When a robot vacuum's fan stops and the owner lifts out the dirt bin, dust falls back through the inlet. Design the piece that prevents this.

The inlet is a hole 42 mm wide and 14 mm high with 5 mm corners, in the bin's flat front wall. Measure from the hole's centre. The wall leans 3 degrees, so that its inner face looks slightly upward. Inside the bin, ribs stand 44 mm to each side, and a filter frame begins 15 mm above. Behind the hole there is more than 60 mm of free depth.

Air enters with up to 850 Pa of suction behind it, carrying grit and hair, and we can't spare much of that pressure. The bin may be rinsed. 300,000 a year.

A flap that hangs inside the hole needs no spring or pin. The wall's lean helps: its inner face looks upward, so the flap lies on it by its own weight.

I cut it from 0.5 mm rubber sheet, 50 Shore A, as a plain rectangle of 48 x 23 mm with 2 mm corners. It covers the hole by 3 mm at each side and 2 mm below. The top 5 mm carry adhesive, and the bend begins 2 mm above the hole.

Opening it by 60 degrees takes about 0.24 N mm at the root to bend the sheet, which curves most there because the air's moment fades toward the free edge, and 0.04 to lift its weight. The air pushes on 42 x 14 mm at a lever of 9 mm, so about 50 Pa is enough, a small part of 850. Thicker sheet would cost far more, since stiffness grows with the cube of thickness. Die cutting suits a flat piece like this.

The part in FreeCAD (millimetres):

```python
"""Inlet flap. Hangs by its upper edge inside the inlet, and keeps the dirt in when the air stops; y is up."""

import FreeCAD as App
import Part
from FreeCAD import Vector

FLAP_W = 48
FLAP_Y = (-9, 14)
FLAP_T = 0.5

flap = Part.makeBox(FLAP_W, FLAP_Y[1] - FLAP_Y[0], FLAP_T, Vector(-FLAP_W / 2, FLAP_Y[0], 0))
corners = [e for e in flap.Edges if abs(e.CenterOfMass.z - FLAP_T / 2) < 1e-4]

result = flap.makeFillet(2, corners)
Part.show(result)
```
